- Top sheet of a control cabinet through which a 250 mm column rises and falls.
- Datum: column axis; x to the cabinet's front.
- A steel rim is welded round the edge. Its inner faces lie at x = 148.2 mm in front, x = −668.2 mm behind and 223.2 mm to each side; the front corners have a 68 mm inner radius.
- A 302 mm rubber wiper, cut straight at x = 142 mm in front, hangs beneath on six M4 studs, on a 286 mm circle. It bridges the gap to the column.
- Under the front edge, a welded strip occupies x = 143 mm onward.
- The column may run a few millimetres out of true and must never touch this sheet.
- Tools get laid on it, and fitters lean on it. Oil mist.
- 150 a year.

This is a flat sheet with one large hole, so it is laser-cut from 3.04 mm steel. The rim and the strips below stiffen its edges. The outline stays 0.1 mm inside the rim at the front and sides, so it drops in and is welded without trimming.

The hole is 270 mm. That leaves 10 mm round the column for errors of welding and lining up, and the wiper closes the gap.

The hole's front edge comes to x = 135 mm, so only 13 mm of sheet remains there. A stud at 0° would stand at x = 143 mm, in the strip. I therefore turn the six studs to 30°, 90° and so on, which puts the foremost ones at x = 124 mm. Their 4 mm holes keep 6 mm of metal to the opening. They are drilled after laser cutting, because pressed-in studs need a closer hole.

The part in CadQuery (millimetres):

```python
"""Lid plate."""

import cadquery as cq

SHEET_T = 3.04
BAND_T = 4.76
FIT = 0.1  # gap of pieces that are set into each other
FRONT, REAR, HALF, CORNER = 150, -670, 225, 70
LID_LAP = 3
WIPER_CIRCLE = 286
COLUMN_GAP = 10
COLUMN_D = 250

# The cabinet's outline from above, drawn in by inset, as far back as x = end.
inset = BAND_T - LID_LAP + FIT
end = REAR - LID_LAP + BAND_T
front = FRONT - inset

plate = (
    cq.Workplane("XY")
    .moveTo((end + front) / 2, 0)
    .rect(front - end, 2 * (HALF - inset))
    .moveTo(0, 0)
    .circle(COLUMN_D / 2 + COLUMN_GAP)
    .polarArray(WIPER_CIRCLE / 2, 30, 360, 6)
    .circle(4 / 2)
    .extrude(SHEET_T)
    .edges("|Z and >X")
    .fillet(CORNER - inset)
)

result = plate
```
